The outer end of a turning beam rides on a circular track. This part holds a roller that presses up under the track and stops the beam from twisting.

Datum: the beam's vertical centre plane, the beam's top, and the bin's centre.
- Mounting: a flat upright plate facing the wall, 6,251 mm from the bin's centre. M10 bolts at 32 mm to each side, 80 mm down, and at 79 mm to the side away from the roller, 40 mm down.
- Roller axis: 45 mm down, pointing at the bin's centre, 3.5° round from the centre plane, to the right as one faces the wall. Its spindle is held by an M12 bolt against a face 6,260.5 mm from the centre, square to that axis.
- The track's middle is at 6,322 mm.
- Load: 1.0 to 2.4 kN, pushing the roller down.
- Damp air.
- One per machine, 150 a year.

The roller must stand square to a radius while the mounting plate is square to the beam. I therefore cut a flat arm from 12 mm S355 and bend it by 3.5°, 150 mm out from the centre plane, with a 24 mm inside radius.

The track's load acts 354 mm to the side of the nearest bolt, so 2.4 kN makes 850 N m. The arm is 67 mm deep there. Less the bolt hole it has 7.8 cm³, which gives about 110 MPa. The track also lies about 67 mm outside the arm's middle, which twists it with 162 N m, or 56 MPa in shear. The 12 mm thickness is there for this twist.

The third bolt stretches the bolt group from 64 to 111 mm, and so lowers the bolt forces. The end turns up to reach the roller's axis, with a 13.5 mm hole for the M12 bolt. The arm is zinc plated.

CAD program (CadQuery, mm):

```python
"""Hold-down arm.

x = 0 is the beam's centre plane, with x toward the roller; y = 0 is the beam's top, with y up.
z = 0 is the flat part's face toward the wall, 6,263 mm from the bin's centre, and z points to the centre. The mounting face is z = 12.
"""

import math
import cadquery as cq

CLEAR = {4: 4.5, 5: 5.5, 6: 6.6, 8: 9, 10: 11, 12: 13.5}
BEAM_START, BEAM_L = 125, 6110
BEAM_END = BEAM_START + BEAM_L
TRACK_H = 63
TRACK_TOP = 45
END_T = 8
CARRIAGE_T = 8
CARRIAGE_Y = BEAM_END + END_T
CARRIAGE_FACE = CARRIAGE_Y + CARRIAGE_T
CARRIAGE_BOLTS = [(-32, -80), (32, -80)]
HOLD_D = 52
HOLD_BOLT = (-79, -40)
HOLD_ANGLE, HOLD_KNEE, HOLD_BEND, HOLD_ARM, HOLD_ARM_T = 3.5, 150, 24, (-125, -58), 12  # the arm is bent so that the roller's axis is radial
HOLD_Z = TRACK_TOP - TRACK_H - 1 - HOLD_D / 2  # 1 of play under the track, taken up when the beam twists
sin = lambda degrees: math.sin(math.radians(degrees))
cos = lambda degrees: math.cos(math.radians(degrees))
HOLD_REACH = (CARRIAGE_FACE - HOLD_BEND) * sin(HOLD_ANGLE) - HOLD_KNEE * cos(HOLD_ANGLE)

(low, high), (x, z), roller = HOLD_ARM, HOLD_BOLT, HOLD_KNEE + HOLD_REACH
tip, knee = roller + 22, HOLD_ARM_T + HOLD_BEND  # the knee's axis is at this z
points = [(x - 18, z + 18), (x - 18, z - 18), (x + 29, low), (tip - 60, low), (tip, low + 60), (tip, HOLD_Z + 22), (tip - 44, HOLD_Z + 22), (tip - 84, high),
          (x + 54, high), (x + 18, z + 18)]
outline = (
    cq.Sketch()
    .polygon(points + points[:1])
    .vertices()
    .fillet(8)
    .reset()
    .push([HOLD_BOLT, *CARRIAGE_BOLTS])
    .circle(CLEAR[10] / 2, mode="s")
    .reset()
    .push([(roller, HOLD_Z)])
    .circle(CLEAR[12] / 2, mode="s")
    .reset()
)
blank = cq.Workplane("XY").placeSketch(outline).extrude(HOLD_ARM_T)

# the flat blank is parted at the knee
half = cq.Workplane("XY").box(400, 400, 100).translate((HOLD_KNEE - 200, 0, 0))
root = blank.intersect(half)
reach = blank.cut(half).rotate((HOLD_KNEE, 0, knee), (HOLD_KNEE, -1, knee), HOLD_ANGLE)
bend = (
    cq.Workplane("YZ", origin=(HOLD_KNEE, 0, 0))
    .moveTo((low + high) / 2, HOLD_ARM_T / 2)
    .rect(high - low, HOLD_ARM_T)
    .revolve(HOLD_ANGLE, (0, knee, 0), (-1, knee, 0))
)

# its roller presses up under the track and takes the beam's twist
arm = root.union(bend).union(reach)

result = arm
```
